- A layer of a stepper rotor. Two cores, each 9 mm long, sit on either side of a ring magnet of 24 mm diameter.
- Each core takes 17 of these and one closing sheet against the magnet: 34 a motor, 680,000 a year.
- Datum: the rotor's axis.
- Carrier: a sleeve of 10.97 mm diameter with one keyway, 2.53 mm wide and 0.6 deep, along its whole length. The cores are bonded to it.
- Stator: bore 26 H6, eight poles 45° apart, two phases. A full step must be 1.8°.
- Centring errors add up to 0.058 mm at the largest bore, 26.013 mm.
- One core is turned over when fitted, and its teeth must then stand half a pitch from the other's.
- Torque: 0.40 N m at most.

With two phases a full step is a quarter of a tooth pitch, so 1.8° means 50 teeth. The rim is 25.88 mm, which leaves 0.06 mm to the stator. That is as close as the centring errors allow. The finished cores are ground to it.

The gaps between teeth are 1.0 mm wide and 0.6 deep with round bottoms, which leaves teeth about 0.63 mm wide at the rim that broaden toward the root. A progressive die cuts them in 0.5 mm M400-50A.

A tab in the 11 mm bore, 2.5 mm wide and 0.5 high, fits the sleeve's keyway. It lies a quarter pitch off a tooth. Turning a core over moves its teeth a quarter pitch to the other side, so the two cores end up half a pitch apart from a single die.

Five half-sheared pegs on an 8.5 mm radius lock each sheet to the next.

The part in CadQuery (millimetres):

```python
"""Rotor sheet."""

import cadquery as cq

SHEET = 0.5
ROTOR_TEETH = 50
STATOR_BORE, AIR_GAP = 26.0, 0.06
TOOTH_GAP_W, TOOTH_GAP_DEPTH = 1.0, 0.6  # round at the bottom, so that the teeth widen toward their roots
LOCK_D, LOCK_H = 1.2, 0.25  # half-sheared interlocks
ROTOR_LOCK_R, ROTOR_LOCKS = 8.5, 5
CORE_BORE, KEY_W, KEY_H = 11.0, 2.5, 0.5  # a tab in the bore clocks the core on the sleeve
ROTOR_D = STATOR_BORE - 2 * AIR_GAP

key = (
    cq.Workplane("XY")
    .center(0, CORE_BORE / 2)
    .rect(KEY_W, 2 * KEY_H)
    .extrude(SHEET)
    .edges("|Z")
    .fillet(0.1)
)

tooth_gaps = (
    cq.Workplane("XY")
    .polarArray(ROTOR_D / 2, 360 / ROTOR_TEETH * 0.25, 360, ROTOR_TEETH)
    .slot2D(2 * TOOTH_GAP_DEPTH, TOOTH_GAP_W)
    .extrude(SHEET)
)

locks = (
    cq.Workplane("XY")
    .polarArray(ROTOR_LOCK_R, 0, 360, ROTOR_LOCKS)
    .circle(LOCK_D / 2)
    .extrude(LOCK_H)
)

result = (
    cq.Workplane("XY")
    .circle(ROTOR_D / 2)
    .circle(CORE_BORE / 2)
    .extrude(SHEET)
    .union(key)
    .cut(tooth_gaps)
    .cut(locks)
    .union(locks.translate((0, 0, SHEET)))
)
```
